On each side of a robot's column, a hollow bar carries the arm and the head's strap; with two a robot, that makes twenty a year. Along x from the column's axis, a PVC tee socket with a 25.1 mm bore holds the inner end from 16 to 35 mm, a strap and saddle made for 25 mm grip it at 42.5 mm, and at the outer end a PVC pivot bush, 21.5 mm across, enters 14 mm deep with its flange seated at 122 mm. Behind the bush a 12.2 mm spring and its screw need room. The robot may be lifted by its arm, which puts 24.5 N at x = 158 mm, and the bar is in full view indoors.

The socket and the strap both ask for 25 mm outside, and the socket is PVC. Standard 25 × 1.9 mm PVC water pipe fits and can be solvent-cemented at both ends. It is sawn to 106 mm and painted with the ends masked, since cement doesn't hold on paint.

Bending is greatest where the pipe leaves the tee: 24.5 N × 123 mm = 3.0 N m. With a section modulus of 741 mm³ that is 4 MPa, a small part of what PVC bears.

The raw bore can't locate a bush, as it comes anywhere from 20.4 to 21.4 mm. One end is therefore bored on the lathe to 21.6 mm, which always cleans up. That leaves a 1.7 mm wall and 0.1 mm for cement. The bore is 15 mm deep, so the bush seats on its flange and not on the bottom. A 0.5 mm chamfer leads it in.

The part in CadQuery (millimetres):

```python
"""Shoulder pipe, along z from its inner end, which lies 16 mm from the column's axis; the far end is bored for the bush."""

import cadquery as cq

lead_in = 0.5
pipe_d, pipe_wall = 25, 1.9
pipe_bore = pipe_d - 2 * pipe_wall
socket_start = 16
shoulder_x = 158
seat_d, seat_l = 21.6, 15  # bored, as the pipe comes with any bore from 20.4 to 21.4
bush_flange_t = 3
stub_l = 16
friction_t = 1
shoulder_face = socket_start + stub_l + friction_t  # from the arm's load at shoulder_x back to the outer face of the bush's flange
shoulder_pipe_l = shoulder_x - socket_start - shoulder_face - bush_flange_t
length = shoulder_pipe_l
seated = True

pipe = cq.Workplane("XY").circle(pipe_d / 2).circle(pipe_bore / 2).extrude(length)
if seated:
    pipe = (
        pipe.faces(">Z")
        .workplane(origin=(0, 0, length))
        .cskHole(seat_d, seat_d + 2 * lead_in, 90, depth=seat_l)
    )

result = pipe
```
